Five small drives in a prosthetic hand each need a spindle that turns a gear motor's rotation into a pull, or 5,000 a year for 500 right and 500 left hands. Taking the thrust bearing's fingerward face as zero, the bearing has a 4 mm bore and reaches 4 mm back, and the motor's flat tang, 3 x 1.55 mm, lies from 4.85 to 7.05 mm back, off centre by 0.13 mm at worst in the motor's M10 x 0.75 thread, inside a ring of 7.4 mm bore whose lip is 7 mm back. A bronze nut with an M4 x 0.7 thread travels in front, its ends reaching from 1.7 to 18 mm, and the finger's hub begins at 19.2 mm; the motor gives 68 mN m, the nut pulls away from the motor with 520 N in a hook grip, and the screw must hold that without power.

The screw has to hold a load with the motor off. A single-start 4 x 0.7 mm thread has a lead angle whose tangent is about 0.06, well below a greased friction of 0.15, so it can't be driven backwards.

A 6.8 mm head behind the bearing takes the pull. The 4 mm journal has a 0.006 mm press fit in the bearing's washer. Thread and journal are turned in one chucking to run true, with a 3.1 mm neck between them for the tool to run out. That neck is the weak section: 520 / 7.5 = 69 MPa, which free-cutting 303 stainless carries easily.

The thread runs from 1.3 to 16 mm and stays clear of the hub. A 2 mm slot leaves the 1.55 mm tang 0.22 mm of play to each side, so a motor that sits 0.13 mm off centre doesn't bend the screw. The end stops 0.15 mm short of the ring's lip, which catches any push before the gearbox does.

CAD program (FreeCAD, mm):

```python
"""Lead screw along z, which points toward the finger; the thrust bearing's fingerward face is at z = -22."""

import FreeCAD as App
import Part
from FreeCAD import Vector

SCREW_D = 4
SCREW_TIP = -6
THREAD_END = -20.7
THRUST_TOP = -22
THRUST_B = 4
COUPLING_L = 3.5
MOTOR_FACE = THRUST_TOP - THRUST_B - COUPLING_L
SPACER_LIP = 0.5
END_PLAY = 0.15
JOURNAL_FIT = 0.006  # interference of the shafts in their bearings
TANG_SLOT = 2
TANG_DEPTH = 2.2


def cylinder(d, z0, z1):
    return Part.makeCylinder(d / 2, z1 - z0, Vector(0, 0, z0))


SHAFT_END = MOTOR_FACE + SPACER_LIP + END_PLAY


def tang_slot():
    return Part.makeBox(10, TANG_SLOT, TANG_DEPTH + 1, Vector(-5, -TANG_SLOT / 2, SHAFT_END - 1))


SCREW_HEAD_D, SCREW_NECK_D, JOURNAL_D = 6.8, 3.1, SCREW_D + JOURNAL_FIT

tip = Part.makeCone(SCREW_D / 2, 3 / 2, 0.5, Vector(0, 0, SCREW_TIP - 0.5))
thread = cylinder(SCREW_D, THREAD_END, SCREW_TIP - 0.5)
neck = cylinder(SCREW_NECK_D, THRUST_TOP, THREAD_END)
journal = cylinder(JOURNAL_D, THRUST_TOP - THRUST_B, THRUST_TOP)
head = cylinder(SCREW_HEAD_D, SHAFT_END, THRUST_TOP - THRUST_B)

screw = thread.multiFuse([tip, neck, journal, head]).removeSplitter()
screw = screw.cut(tang_slot())

result = screw
Part.show(result)
```
